A hand shaft must turn a disconnector's blade shaft by exactly 45° and then leave it alone. It does so through a slotted fork. This part carries the driving pin.

- Hand shaft and blade shaft are parallel, 82.3 mm apart. The hand shaft turns 150° in all.
- Its end is a hexagon, 17.03 mm across flats and 6 mm long, for a press fit.
- The fork is on the blade shaft, 2 mm behind that hexagon's end. It is 6 mm thick, with radial slots 11.4 mm wide.
- The pin is a standard 10 mm dowel, 16 mm long.
- Between the drive's rear plate and the fork there are 14 mm for this part.
- If the fork is blocked, a person may still push with 80 N m on the hand shaft.
- Indoor use, some grease; 1,600 a year.

For a 45° step without shock, the pin must enter the slot along its own direction. That fixes the arm: 82.3 × sin 22.5° = 31.5 mm. The fork then moves during 180 − 45 = 135° of the shaft's turn, which fits within 150°.

The part is a flat lever, 11 mm thick, with a 16 mm radius round the hexagon and 10 mm round the pin. At 80 N m in mid-step the pin sees 80 / 0.0315 = 2.5 kN. This presses on the hole with 2,540 / (10 × 11) = 23 MPa on average, and bends the arm beside the hexagon with about 36 MPa. The pin is overhung: the fork's middle lies 9.5 mm behind the crank's, which tilts the pin and raises the pressure at the hole's edge to 23 × (1 + 6 × 9.5 / 11) = 143 MPa. It twists the plate as well. C45, which yields at about 340 MPa, would do for that.

A fork that is blocked at the start of its step is far worse, and sets the crank's thickness and steel. The pin still runs almost along the slot, and meets its wall after 12°, when the 0.7 mm of play is used up. Its lever is then only 31.5 × sin 12.1° = 6.6 mm, so the pin sees 80 / 0.0066 = 12 kN. In a crank only as thick as the 6 mm hexagon, the hole's edge would see 1,800 MPa, five times what C45 bears. So the crank is 11 mm thick and of 42CrMo4, quenched and tempered to a yield of 900 MPa, with a hardened dowel 18 mm long instead of the 16 mm one. At the full 80 N m the hole's edge then sees 12,100 / (10 × 11) × (1 + 6 × 9.5 / 11) = 680 MPa. The crank fits the 14 mm, with 2 mm left to the rear plate and 1 mm to the fork. Rivet heads on the rear plate stand 1.2 mm into those 2 mm, so the dowel is pressed in flush with the crank's front; its other end reaches the fork's rear face.

The crank needs a hexagon as long as itself. I ask the hand shaft's designer for 11 mm: 4 mm further forward and 1 mm further back than now. The 12.1 kN acts 15 mm behind the front end of that hexagon and bends it there with about 350 MPa, so I ask for the same steel too. Hand shaft and fork take the same 12 kN, and must be checked for it too; on the fork it makes 12.1 × 69 = 840 N m about the blade shaft.

It is laser cut from 12 mm plate, quenched and tempered, and ground to 11 mm. The hexagon is then wire cut, since steel this hard soon blunts a broach, and the pin's hole reamed 0.03 mm under size. Both are press fits, so the crank needs no screws. It is blackened.

CAD program (CadQuery, mm):

```python
"""Geneva crank."""

import math
import cadquery as cq


def polar(radius, angle, about=(0, 0)):
    return (about[0] + radius * math.cos(math.radians(angle)), about[1] + radius * math.sin(math.radians(angle)))


def heading(start, end):
    return math.degrees(math.atan2(end[1] - start[1], end[0] - start[0]))


PRESS = 0.03
BLADE_STEP = 45
PIN = 10
HEX = 17
BLADES = (85, 822)
ISOLATOR = (62, 901)
GENEVA_ARM = math.dist(BLADES, ISOLATOR) * math.sin(math.radians(BLADE_STEP / 2))
GENEVA_T = 11  # in 42CrMo4 it holds the pin's 12 kN when the fork is blocked at the start of its step


def lever(hub, eye):
    """Circles (u, v, radius), the eye tied to the hub by its two tangents."""
    way, spread = heading(hub, eye), math.degrees(math.acos((hub[2] - eye[2]) / math.dist(hub[:2], eye[:2])))
    a, b, c, d = [polar(end[2], way + s * spread, end) for end, s in ((hub, -1), (eye, -1), (eye, 1), (hub, 1))]
    return (
        cq.Workplane("XZ")
        .moveTo(*a)
        .lineTo(*b)
        .threePointArc(polar(eye[2], way, eye), c)
        .lineTo(*d)
        .threePointArc(polar(hub[2], way + 180, hub), a)
        .close()
    )


eye = (GENEVA_ARM, 0)

result = (
    lever((0, 0, 16), (*eye, 10))
    .moveTo(0, 0)
    .polygon(6, 2 * HEX / math.sqrt(3))
    .moveTo(*eye)
    .circle((PIN - PRESS) / 2)
    .extrude(-GENEVA_T)
)
```
